This plate is the bottom of a 91 kg greenhouse robot and carries three 5.3 kg batteries, electronics and a 2 m mast; two are needed a year. From its centre (x rearward, y right, mm) it meets three 10 mm wheel plates, mid-lines 305 out at 0, 120 and 240°, with M5 threads at ±50 and ±165 along them and 5 mm dowels at ±110; M5-threaded rails at (-170, ±52), (-187.3, ±62), (-152.7, ±42); M5-threaded posts at (-75, ±30), (20, ±65), (134, ±52), (276, ±56), (-30, 270); M5-threaded jambs at (14.4, ±343.9), (25.6, ±337.4); M5 door pivots at (42.2, ±323.2); an M5 gusset at (-226.7, -69.7), (-213.7, -92.3); M4 trays at (216.9, ±119.6), (26.3, ±229.6); an M4 bulkhead at (-105, 0), (-105, ±110); and M3 catches at (281.4, ±179.3), (257.1, ±193.3). Wheels start 320 out, and 60 m³/h of air must enter under the rear motor.

Everything in the base stands on this plate, so it is mostly a hole pattern. I cut it by laser from 6 mm 6061-T6, which needs no tooling for two a year, and make the threads in a jig. The outline is a hexagon 620 mm across its flats: it ends flush with the wheel plates' outer faces and stays 10 mm clear of the wheels.

Wheel plates, rails, posts and jambs have threads of their own, so they get 5.5 mm clearance holes and are screwed from below. Gusset, pivots, trays, bulkhead and catches are threaded into the plate; 6 mm gives an M5 thread about seven turns. The dowels locate the wheel plates in 5.2 mm holes with a countersunk lead-in.

Air enters through 18 slots of 6 × 72 mm. That is about 77 cm², so 60 m³/h passes at roughly 2.2 m/s.

CAD program (CadQuery, mm):

```python
"""Floor plate."""

from math import cos, radians, sin
import cadquery as cq

wheel_angles, door_angles = (0, 120, 240), (300, 60)
hex_r = 310  # centre to each of the six faces
floor_t = 6
wall_t = 10
wall_mid = hex_r - wall_t / 2
wall_screws = (-165, -50, 50, 165)
wall_dowels = (-110, 110)
dowel_hole = 5.2
dowel_lead_in = 6.4
door_pivot = (301, -125)
jamb_y = -153
jamb_screws = (-6.5, 6.5)
catch_at, catch_screw_gap = (296, 140), 28
tray_screw_y = 110
low_posts = [(-75, -30), (-75, 30), (20, -65), (20, 65)]
high_posts = [(134, -52), (134, 52), (276, -56), (276, 56), (-30, 270)]
side_battery_r = 212
side_battery_y = 18
floor_slots, floor_slot = range(76, 281, 12), (6, 72)
bulkhead_x = -121
bulkhead_foot = 24
bulkhead_screws = (-110, 0, 110)
rail_x, rail_y, rail_angle = -170, 52, 210
rail_cores = (-20, 0, 20)
gusset_screws = [(58, -13), (58, 13)]


def turned(point, angle):
    x, y = point
    return (x * cos(radians(angle)) - y * sin(radians(angle)), x * sin(radians(angle)) + y * cos(radians(angle)))


def circle_of(diameter, count, start=0):
    return [turned((diameter / 2, 0), start + 360 * k / count) for k in range(count)]


def in_box(u, n):
    """A point of the left rail's frame, as an offset from the rail's middle along the robot's axes."""
    return turned((u, n), rail_angle)


def on_rail(u, n, side):
    """A point of a rail's frame, in the robot's plan."""
    x, y = in_box(u, n)
    return (rail_x + x, side * (rail_y - y))


def both(half):
    return (-half, half)


def door_spots(points):
    """Points of the left door's frame, and their mirror images at the right door."""
    return [(x, s * y) for x, y in (turned(p, door_angles[0]) for p in points) for s in (1, -1)]


upright_spots = [turned((wall_mid, t), a) for a in wheel_angles for t in wall_screws] + door_spots([(wall_mid, jamb_y + t) for t in jamb_screws])
rail_spots = [on_rail(u, 0, side) for side in (-1, 1) for u in rail_cores]
dowel_spots = [turned((wall_mid, t), a) for a in wheel_angles for t in wall_dowels]
post_spots = low_posts + high_posts
tray_spots = door_spots([(side_battery_r, side_battery_y + y) for y in both(tray_screw_y)])
catch_spots = door_spots([(catch_at[0], catch_at[1] + y) for y in both(catch_screw_gap / 2)])
bulkhead_spots = [(bulkhead_x + bulkhead_foot - 8, y) for y in bulkhead_screws]
gusset_spots = [on_rail(u, n, -1) for u, n in gusset_screws]
pivot_spots = door_spots([door_pivot])


def make_floor_plate():
    # air inlets
    inlets = (
        cq.Workplane("XY")
        .pushPoints([(x, 0) for x in floor_slots])
        .rect(*floor_slot)
        .extrude(floor_t)
        .edges("|Z")
        .fillet(2)
    )
    return (
        cq.Workplane("XY")
        .polyline(circle_of(2 * hex_r / cos(radians(30)), 6, 30))
        .close()
        .extrude(floor_t)
        .edges("|Z")
        .fillet(2)
        .faces(">Z")
        .workplane(origin=(0, 0, 0))
        .pushPoints(upright_spots + rail_spots + post_spots)
        .hole(5.5)
        .pushPoints(gusset_spots + pivot_spots)
        .hole(5)
        .pushPoints(bulkhead_spots + tray_spots)
        .hole(4)
        .pushPoints(dowel_spots)
        .cskHole(dowel_hole, dowel_lead_in, 90)
        .cut(inlets)
        .pushPoints(catch_spots)
        .hole(3)
    )


result = make_floor_plate()
```
